Between the top flange of a fan module's steel shield and the roof of its metal bay there is a gap of 0.65 mm, which this gasket must close against air and radio noise while earthing the shield. Measured from the flange's middle, the flange runs to 38.9 mm on either side and is 5.5 mm deep, including a 1 mm bend radius at its front edge; a separate earth clip needs the stretch from 31.2 to 39.4 mm on the right. The module slides in and out along the flange's depth, and 50,000 gaskets are needed a year.

The gasket has to conduct, yield and survive sliding, so it is foam wrapped in conductive cloth, stuck to the flange with conductive tape; plain tape would insulate it from the shield. It stands 1 mm high and is squeezed by 0.35 mm, or 35%, which keeps it pressed on when the gap varies a little.

The section is a low D, 4.8 mm wide. Its sides are 0.5 mm high and its top is a shallow arch, so the bay's edge rides up on it instead of catching a square corner.

It is 68 mm long and sits 4 mm left of the middle, from −38 to 30 mm. That leaves 1.2 mm before the clip's space and covers nearly all the rest of the flange. Square ends let it be cut from plain strip with no waste.

The model, in OpenSCAD:

```openscad
// Top gasket, with its stuck face at z = 0. x = 0 is its own middle, 4 mm left of the flange's middle; y = 0 is 2.4 mm from the flange's rear edge.

$fn = 96;

GASKET_W = 4.8;
GASKET_T = 1;
TOP_GASKET = 68;
length = TOP_GASKET;

// Crown: an arc over the full width that rises from half the thickness to all of it
crown_rise = GASKET_T / 2;
crown_r = (pow(GASKET_W / 2, 2) + pow(crown_rise, 2)) / (2 * crown_rise);
crown_angle = asin(GASKET_W / 2 / crown_r);
crown_steps = 32;

module gasket_profile() {
    polygon(concat(
        [[-GASKET_W / 2, 0], [GASKET_W / 2, 0]],
        [for (i = [0 : crown_steps])
            let (a = crown_angle * (1 - 2 * i / crown_steps))
            [crown_r * sin(a), GASKET_T - crown_r * (1 - cos(a))]]
    ));
}

rotate([90, 0, 90])
    linear_extrude(height = length, center = true)
        gasket_profile();
```
